A toy crane's boom has two parallel sides, each with two of these pieces in line. Children press the boom together by hand, pull it apart and reuse the pieces on the kit's 14 mm grid. From the piece's middle, u runs up the boom and v toward its upper edge:
- Joining bars lie on one face. Their pegs, 4.16 mm thick (4.52 over ribs) and 4.5 mm long, enter at v = ±7: at u = -77, and on the lower pieces also at u = 63 and 77.
- Strips 7 mm thick lie on the upper edge, v = 10.5, with 6.46 mm holes every 14 mm: from u = -70 to 0 and 28 to 70 on the lower pieces, from -70 to -14 on the upper ones. There a cross tie with such holes sits at u = 14.
- The pulley's 6.1 mm shaft turns at u = 56, v = 0.
- A snagged hook loads that shaft with about 15 N, shared by both sides.
- 80,000 a year.

The piece must join on its face, edges and ends, and part again by hand. I make it a lattice beam, 161 x 21 x 14 mm before pegs, injection moulded in ABS for toughness.

Eleven 6.46 mm holes at 14 mm pitch take shafts and pegs. Small 4.46 mm holes in rows at v = ±7 take the joining bars, with waisted slots between them that accept the same pegs, as drawn from one face only. All openings run straight through, so plain core pins form them. The holes narrow toward the middle for draft, but the slots narrow one way, from 4.46 mm across the peg's seat at the model's -Z face to 4.19 mm at its +Z face. There the bars' ribs, 4.52 mm over, are squeezed by 0.33 mm instead of 0.06, too tight for a child's hand. Before the piece is made, the slots must narrow from 4.46 mm at both faces toward the middle, as the holes do.

Six pegs stand on the upper edge and five on the lower, staggered, with one on each end. They are 6.7 mm long, so they stay inside a 7 mm strip. Each is 6.16 mm thick and grips by two ribs, 0.06 mm over the hole. The ribs lie across the row, which leaves the pegs room along it when two long mouldings shrink differently. A square window cores each peg against sink.

The model, in FreeCAD:

```python
"""Beam 1x11. The origin is the piece's middle; X runs along u, but Y, which the program also calls v, runs against the brief's v, so the upper edge lies at -Y."""

import math
import FreeCAD as App
import Part
from FreeCAD import Vector

P = 14  # pitch of the large holes, and a block's thickness
EDGE = 10.5  # from the last large hole to a block's edge
CORNER = 3.4
EDGE_BREAK = 0.4
DRAFT = 0.55
LEAN = math.tan(math.radians(DRAFT))
HOLE_D, SMALL_HOLE_D = 6.46, 4.46  # at the mouth; the draft narrows them toward the middle
PEG_GRIP, PEG_ROOM, PEG_RIB_W, PEG_RAMP = 0.06, 0.3, 1.2, 0.8
PEG_RIB_H = (PEG_GRIP + PEG_ROOM) / 2
PEG_D = HOLE_D - PEG_ROOM
PEG_L, PEG_NOSE, PEG_WINDOW = 6.7, 2.1, 2.4
SLOT_EAR, SLOT_BLUNT, SLOT_END, SLOT_WAIST, SLOT_SEAT = (4.3, 2.1), 0.5, 3.85, (1.4, 1.75), 2.23
O, X, Z = Vector(0, 0, 0), Vector(1, 0, 0), Vector(0, 0, 1)


def drafted(points, z0, z1):
    """A prism with that counterclockwise polygon at z0, which narrows toward z1."""
    inset = abs(z1 - z0) * LEAN
    count = len(points)
    normals = [Z.cross(points[(i + 1) % count] - points[i]).normalize() for i in range(count)]
    low, high = [], []
    for i, point in enumerate(points):
        before, after = normals[i - 1], normals[i]
        shift = (before + after) * (inset / (1 + before.dot(after)))
        low.append(point + Z * z0)
        high.append(point + shift + Z * z1)
    faces = [Part.Face(Part.makePolygon(ring + ring[:1])) for ring in (low, high)]
    for i in range(count):
        j = (i + 1) % count
        faces.append(Part.Face(Part.makePolygon([low[i], low[j], high[j], high[i], low[i]])))
    return Part.makeSolid(Part.Shell(faces))


def socket_hole(d, depth):
    """A through hole that narrows from both mouths to the parting."""
    half = depth / 2
    waist = d / 2 - half * LEAN
    lower = Part.makeCone(d / 2, waist, half, Vector(0, 0, -half))
    upper = Part.makeCone(waist, d / 2, half)
    return lower.fuse(upper)


def slot():
    """The waisted opening between two small holes; its middle takes a small peg."""
    (eu, ev), (wu, wv) = SLOT_EAR, SLOT_WAIST
    inset = P * LEAN
    end_r = (ev**2 + (eu - SLOT_END)**2) / (2 * (eu - SLOT_END))
    end_u = SLOT_END + end_r
    seat_r = (wu**2 + (SLOT_SEAT - wv)**2) / (2 * (SLOT_SEAT - wv))

    # the blunted ear runs from a on the flank to b on the end arc
    a = Vector(eu, ev, 0) + Vector(wu - eu, wv - ev, 0).normalize() * SLOT_BLUNT
    angle = math.asin(ev / end_r) - SLOT_BLUNT / end_r
    b = Vector(end_u - end_r * math.cos(angle), end_r * math.sin(angle), 0)

    # straight flanks, extended to the middle and past the end arcs
    tip = b.x + b.y * (b.x - a.x) / (a.y - b.y)
    middle = wv - wu * (ev - wv) / (eu - wu)
    flanks = drafted([
        Vector(tip, 0, 0), Vector(a.x, a.y, 0), Vector(0, middle, 0), Vector(-a.x, a.y, 0),
        Vector(-tip, 0, 0), Vector(-a.x, -a.y, 0), Vector(0, -middle, 0), Vector(a.x, -a.y, 0),
    ], -P / 2, P / 2)

    seat = Part.makeCone(seat_r, seat_r - inset, P, Vector(0, SLOT_SEAT - seat_r, -P / 2), Z, 180)
    end = Part.makeCone(end_r, end_r + inset, P, Vector(end_u, 0, -P / 2))
    opening = flanks.multiFuse([seat, seat.rotated(O, Z, 180)])
    return opening.cut([end, end.rotated(O, Z, 180)]).removeSplitter()


def peg_ribs(d, sunk, tip):
    """The two ribs of a peg along +X, on +Z and -Z; d is its body at x = 0, and each rib ends in a ramp at tip."""
    r = d / 2 + PEG_RIB_H
    ramp = tip - PEG_RAMP
    shaft = Part.makeCone(r + sunk * LEAN, r - ramp * LEAN, ramp + sunk, Vector(-sunk, 0, 0), X)
    end = Part.makeCone(r - ramp * LEAN, d / 2 - 0.25, PEG_RAMP, Vector(ramp, 0, 0), X)
    ribs = shaft.fuse(end).rotated(O, X, 90)  # keeps the seams off the ribs
    return ribs.common(Part.makeBox(P, PEG_RIB_W, P, Vector(-P / 2, -PEG_RIB_W / 2, -P / 2)))


def edge_peg():
    """A block's peg along +X, cored by a square window; its ribs lie above and below, at both ends of the window."""
    peg = Part.makeCone(PEG_D / 2 + 0.5 * LEAN, PEG_D / 2 - PEG_L * LEAN, PEG_L + 0.5, Vector(-0.5, 0, 0), X)
    peg = peg.makeFillet(PEG_NOSE, [e for e in peg.Edges if e.CenterOfMass.x > PEG_L - 0.01])
    peg = peg.fuse(peg_ribs(PEG_D, 0.5, PEG_L - PEG_NOSE + PEG_RAMP))
    window = Part.makeBox(PEG_WINDOW, PEG_WINDOW, P, Vector(1, -PEG_WINDOW / 2, -P / 2))
    return peg.cut(window).removeSplitter()


def rounded(u, v, radius, z):
    """A rectangle's outline with rounded corners, from -u to u and from -v to v."""
    cu, cv = u - radius, v - radius
    k = radius * math.sqrt(0.5)
    edges = [
        Part.LineSegment(Vector(-cu, -v, z), Vector(cu, -v, z)),
        Part.Arc(Vector(cu, -v, z), Vector(cu + k, -cv - k, z), Vector(u, -cv, z)),
        Part.LineSegment(Vector(u, -cv, z), Vector(u, cv, z)),
        Part.Arc(Vector(u, cv, z), Vector(cu + k, cv + k, z), Vector(cu, v, z)),
        Part.LineSegment(Vector(cu, v, z), Vector(-cu, v, z)),
        Part.Arc(Vector(-cu, v, z), Vector(-cu - k, cv + k, z), Vector(-u, cv, z)),
        Part.LineSegment(Vector(-u, cv, z), Vector(-u, -cv, z)),
        Part.Arc(Vector(-u, -cv, z), Vector(-cu - k, -cv - k, z), Vector(-cu, -v, z)),
    ]
    return Part.Wire([edge.toShape() for edge in edges])


def slab(u, v):
    """A block's body: drafted both ways from the parting, its edges broken."""
    inset = P / 2 * LEAN
    parting = rounded(u, v, CORNER, 0)
    top = rounded(u - inset, v - inset, CORNER - inset, P / 2)
    body = Part.makeLoft([parting, top], True, True)
    body = body.makeChamfer(EDGE_BREAK, [e for e in body.Edges if e.CenterOfMass.z > P / 2 - 0.01])
    return body.fuse(body.mirror(O, Z)).removeSplitter()


def lattice(cells):
    """The openings round each cell (u, v): its large hole, four small holes and four slots."""
    spots = {(u + i * P / 2, v + j * P / 2): (abs(i), abs(j)) for u, v in cells for i in (-1, 0, 1) for j in (-1, 0, 1)}
    waisted = slot()
    cores = {
        (0, 0): socket_hole(HOLE_D, P),
        (1, 1): socket_hole(SMALL_HOLE_D, P),
        (0, 1): waisted,
        (1, 0): waisted.rotated(O, Z, 90),
    }
    return [cores[kind].translated(Vector(u, v, 0)) for (u, v), kind in spots.items()]


def peg_at(peg, u, v, heading):
    return peg.rotated(O, Z, heading).translated(Vector(u, v, 0))


n = 11
m = 1

us, vs = [(i - (n - 1) / 2) * P for i in range(n)], [(j - (m - 1) / 2) * P for j in range(m)]
u_edge, v_edge = us[-1] + EDGE, vs[-1] + EDGE
peg = edge_peg()
pegs = [peg_at(peg, u, -v_edge, -90) for u in us[::2]] + [peg_at(peg, u, v_edge, 90) for u in us[1::2]]
pegs += [peg_at(peg, -u_edge, v, 180) for v in vs[::2]] + [peg_at(peg, u_edge, v, 0) for v in vs[1::2] or vs]

part = slab(u_edge, v_edge).multiFuse(pegs).removeSplitter()
part = part.cut(lattice([(u, v) for v in vs for u in us]))

result = part
Part.show(result)
```
